A universal joint turns on screwed-in pins. Design the pin: 16 per aircraft, 48 a year. Each carries up to 900 N across its axis and swings slowly through ±30°.

Distances along the pin's axis, from the joint's centre:
- The steel cross ends at 29 mm. It has a 12 mm seat, 2.5 deep, then an M8 × 1 thread that opens into a cable bore 12 deep; nothing may stick out there.
- The fork's ear spans 30 to 40 mm and is bored right through for a 6001 bearing (12 × 28 × 8, inner ring 17.1 over its shoulder).
- A cap with a 20 mm hole closes the ear at 40 mm. The bearing needs 0.15 mm of play under it.
- On half of the pins, a 6 × 3 mm magnet sits on the outer end, facing an encoder at 44.8 mm.

The pin goes in and out from outside, through the ear, and must be able to come out together with its bearing.

Bearing fit and thread want a hard, tough steel, so I turn the pin from 42CrMo4 hexagon bar and grind the bearing seat to 12.01 mm, a light press fit.

A collar of the bar's own hexagon, 14.3 mm across flats, stands between cross and bearing. Its corners stay inside the 17.1 mm inner ring, so it never rubs on the outer one. It ends at 31.85 mm, which leaves the 0.15 mm of play.

Inboard, a 2 mm long shoulder fits the 12 mm seat and takes the side load off the M8 × 1 thread. Behind it the thread has a 6.5 mm relief. If the shoulder did nothing, 900 N on a lever of about 10.7 mm would put some 360 MPa there.

The outer end has a 4 mm hexagon socket, because the bearing hides the collar from a spanner. Round it lies a 6.1 mm magnet seat, only 0.5 mm deep, so that the steel doesn't short the magnet's field. A magnet covers the socket, so on those pins it has to be prised off before the key goes in.

The part in FreeCAD (millimetres):

```python
"""Journal."""

import math

import FreeCAD as App
import Part
from FreeCAD import Vector

BEARING = (12, 28, 8)  # 6001-2RS
CROSS_W = 58
JOURNAL_HEX, JOURNAL_SEAT, JOURNAL_THREAD, JOURNAL_TIP, JOURNAL_M = 14.287, 2, 10, 41, (8, 1)
JOURNAL_D, END_FLOAT = 12.01, 0.15  # 12 m5; play under each cap
EAR_OUT = 40
Z = Vector(0, 0, 1)


def turned(profile):
    """Half the section of a round piece, from (radius, z)."""
    points = [Vector(r, 0, z) for r, z in profile]
    return Part.Face(Part.makePolygon(points + points[:1]))


def hexagon(flats, z):
    """A hexagon of a width across flats, at height z, with a corner on +x."""
    r = flats / 2 / math.cos(math.pi / 6)
    points = [Vector(r * math.cos(i * math.pi / 3), r * math.sin(i * math.pi / 3), z) for i in range(6)]
    return Part.Face(Part.makePolygon(points + points[:1]))


JOURNAL_COLLAR = (CROSS_W / 2, EAR_OUT - END_FLOAT - BEARING[2])
JOURNAL_END = CROSS_W / 2 - JOURNAL_SEAT - JOURNAL_THREAD
JOURNAL_PIN = [(JOURNAL_D / 2 - 0.4, JOURNAL_TIP), (JOURNAL_D / 2, JOURNAL_TIP - 0.8), (JOURNAL_D / 2, JOURNAL_COLLAR[1])]
JOURNAL_STUD = [(JOURNAL_M[0] / 2 - 0.7, JOURNAL_END), (JOURNAL_M[0] / 2, JOURNAL_END + 0.7), (JOURNAL_M[0] / 2, CROSS_W / 2 - JOURNAL_SEAT),
                (BEARING[0] / 2 - 0.02, CROSS_W / 2 - JOURNAL_SEAT), (BEARING[0] / 2 - 0.02, CROSS_W / 2)]
JOURNAL_RELIEF, JOURNAL_KEY = (6.5, 1.85), (4, 5.5, 8)  # the hexagon socket: key, depth, drilled depth
MAGNET_SEAT = (6.1, 0.5)

journal = turned([(0, JOURNAL_END), *JOURNAL_STUD, *JOURNAL_PIN[::-1], (0, JOURNAL_TIP)]).revolve(Vector(0, 0, 0), Z, 360)
collar = hexagon(JOURNAL_HEX, JOURNAL_COLLAR[0]).extrude(Z * (JOURNAL_COLLAR[1] - JOURNAL_COLLAR[0]))
journal = journal.fuse(collar).removeSplitter()

relief_at = Vector(0, 0, CROSS_W / 2 - JOURNAL_SEAT - JOURNAL_RELIEF[1])
relief = Part.makeCylinder(6, JOURNAL_RELIEF[1], relief_at).cut(
    Part.makeCylinder(JOURNAL_RELIEF[0] / 2, JOURNAL_RELIEF[1], relief_at))
journal = journal.cut(relief)

for d, depth in (MAGNET_SEAT, JOURNAL_KEY[::2]):
    journal = journal.cut(Part.makeCylinder(d / 2, depth, Vector(0, 0, JOURNAL_TIP - depth)))
socket = hexagon(JOURNAL_KEY[0] + 2 * 0.03, JOURNAL_TIP - JOURNAL_KEY[1]).extrude(Z * JOURNAL_KEY[1])
journal = journal.cut(socket)

result = journal.removeSplitter()
Part.show(result)
```
